Forty-eight magnets drive one roller motor, sixteen round and three rows long, so we need 480,000 a year. They are held in a steel sleeve of 58 mm bore and turn round a stator 52 mm across and 180 mm long; plastic teeth 2.4 mm wide part them at a radius of 27.9 mm, and plastic rings 2 mm thick part the rows. One end of the stack must reach 8 mm past the stator to switch the position sensors there, and the stack has 228 mm of room between the sleeve's two caps, of which one more ring with its teeth takes 8 mm at each end. Together they pass 11 N·m at peak, and the sleeve warms by 60 K.

Radially there are only 3 mm between sleeve and stator. I keep 0.5 mm for the air gap and 0.15 mm for a tough glue, which leaves 2.35 mm of magnet. That is thin, so it has to be NdFeB.

Each is a plain arc 17° wide. Sixteen on a 22.5° pitch leave 2.7 mm at the teeth, enough for their 2.4 mm. At 61 mm long, three rows and two rings make 187 mm: 8 mm past the stator at the sensors and 1 mm short at the other end.

The short length also spares the glue. Steel outgrows the magnet by about 0.02 mm at each end over 60 K, a shear of some 15% in the 0.15 mm layer; one full-length magnet would triple it. Torque is no issue, at about 9 N each.

They are pressed, sintered, ground and nickel plated against rust.

The model, in build123d:

```python
"""Magnet."""

from build123d import *

SLEEVE_BORE = 58
CORE_D = 52
MAGNET_L = 61
MAGNET_ARC = 17
AIR_GAP = 0.5
BOND = 0.15  # toughened acrylic, thick enough to give as the sleeve warms
stock = 0

inner, outer = CORE_D / 2 + AIR_GAP - stock, SLEEVE_BORE / 2 - BOND + stock
with BuildPart() as magnet:
    with BuildSketch(Plane.XZ.rotated((0, 0, -MAGNET_ARC / 2))), Locations((inner, -stock)):
        Rectangle(outer - inner, MAGNET_L + 2 * stock, align=Align.MIN)
    revolve(axis=Axis.Z, revolution_arc=MAGNET_ARC)

result = magnet.part
```
